- Function: grip one flat blade of a mains plug and pass its current to a copper bar.
- Datum: centre of the contact's underside, z toward the plug; the outlet's face is at z = 20.
- Blade: on the z axis, 1.5 thick along x, 6.35 wide along y, 15.9 to 18.3 long. Its 3.2 mm hole is centred 11.9 from the face.
- Bar: 5 high and 1.2 thick, running along x, centred at z = -4.7. Its outer face is at y = -5; its 1.7 mm hole is at x = -6.35.
- Support: a 1.4 mm web under the underside, in a seat 9.9 wide along x.
- Room above: up to z = 15.5; leaf tips may spread to x = ±3.2.
- Current: 15 A continuous, at most 30 K rise.
- Grip: 6.5 to 33 N to withdraw the blade, at friction of 0.2 to 0.45.
- Dry air up to 50 °C; 600,000 a year.

It must be both spring and conductor. Brass C260 in the hard temper does both; it is pre-tinned strip, 0.8 mm thick, cut and bent in a progressive die.

Two leaves 6.4 mm wide rise from a common base. Their lands lie 7 to 10 mm behind the face, with 2 mm flat between the bends, clear of the blade's hole. The throat is 0.02 mm after bending, all but shut, so a blade spreads each leaf by 0.74 mm. Lands tilted by 5° then press flat, and the tips reach x = ±3.13. I estimate 20.6 N a leaf, to be tested: 2 x 20.6 x 0.2 = 8.2 N at the lowest friction, and 2 x 20.6 x 0.45 = 18.5 N at the highest. The nominal root stress is 20.6 x 11.1 / (6.4 x 0.8² / 6) = 335 MPa; hard C260 yields at about 430 MPa.

The throat is this tight because the grip must last: 50 °C air and a 30 K rise make 80 °C, where hard brass slowly loses spring force. A throat of 0.28 mm with lands tilted by 4° would spread each leaf by only 0.61 mm, for 17 N. That is 6.8 N at the lowest friction, and a loss of 5% already leaves less than 6.5 N. The 8.2 N can lose 21%; the test must include clips aged at 80 °C.

A tail 5.4 mm wide bends down beside the bar and turns along it to the hole. Its arm, 5 x 0.8 mm, is the narrowest path up to the hole: 15 / 4 = 3.75 A/mm². Flared tips lead the blade in.

The part in CadQuery (millimetres):

```python
"""Blade clip. Its tail hangs on the -y side, and runs along the bar to the outlet's middle."""

from math import cos, radians, sin, tan
import cadquery as cq

BLADE_PITCH = 12.7
CLIP_T, LAND_DEPTH, LAND_L, LAND_TILT, FLARE_L, FLARE_ANGLE = 0.8, 7, 3, 5, 2.6, 35
# The throat is taken between sharp corners; their rounding opens it to 0.02
BLADE_CLIP = dict(width=6.4, depth=20, radius=1.4, throat=-0.08, lean=26, travel=1.04)  # 20.6 N a leaf
TAIL_W, TAIL_NECK, TAIL_END = 5.4, 0.4, 3.2  # 4.3 mm2 of brass for an outlet's 15 A
BUS_W = 5
BUS_DEPTH = 24.7
RIVET_HOLE_D = 1.7
TAIL_Y = BLADE_CLIP["width"] / 2 + TAIL_NECK + BLADE_CLIP["radius"]


def leaf_points(clip):
    """Corners of one leaf's middle line: root, both ends of the contact land, tip of the flare."""
    tilt, flare = radians(LAND_TILT), radians(FLARE_ANGLE)
    top_x, top_z = (clip["throat"] + CLIP_T) / 2, clip["depth"] - LAND_DEPTH
    knee_x, knee_z = top_x + LAND_L * sin(tilt), top_z - LAND_L * cos(tilt)
    return [(knee_x + (knee_z - CLIP_T / 2) * tan(radians(clip["lean"])), CLIP_T / 2), (knee_x, knee_z), (top_x, top_z),
            (top_x + FLARE_L * sin(flare), top_z + FLARE_L * cos(flare))]


def clip_leaves(clip):
    """Two spring leaves on a base at z = 0."""
    leaf = leaf_points(clip)
    points = [(-x, 0, z) for x, z in leaf[::-1]] + [(x, 0, z) for x, z in leaf]
    path = cq.Wire.makePolygon(points).fillet(clip["radius"] + CLIP_T / 2)
    return (
        cq.Workplane("YZ")
        .center(0, CLIP_T / 2)
        .rect(clip["width"], CLIP_T)
        .sweep(path, transition="transformed")
    )


rivet_z, bend = BLADE_CLIP["depth"] - BUS_DEPTH, BLADE_CLIP["radius"] + CLIP_T / 2

tail_path = cq.Wire.makePolygon(
    [(0, 0, CLIP_T / 2), (0, -TAIL_Y - CLIP_T / 2, CLIP_T / 2), (0, -TAIL_Y - CLIP_T / 2, rivet_z)]
).fillet(bend)
tail = (
    cq.Workplane("XZ")
    .center(0, CLIP_T / 2)
    .rect(TAIL_W, CLIP_T)
    .sweep(tail_path, transition="transformed")
)

foot_l = (TAIL_W + BLADE_PITCH) / 2 + TAIL_END
foot = (
    cq.Workplane("XZ", origin=(0, -TAIL_Y, 0))
    .moveTo((TAIL_W - foot_l) / 2, rivet_z)
    .rect(foot_l, BUS_W)
    .moveTo(-BLADE_PITCH / 2, rivet_z)
    .circle(RIVET_HOLE_D / 2)
    .extrude(CLIP_T)
)

result = clip_leaves(BLADE_CLIP).union(tail).union(foot)
```
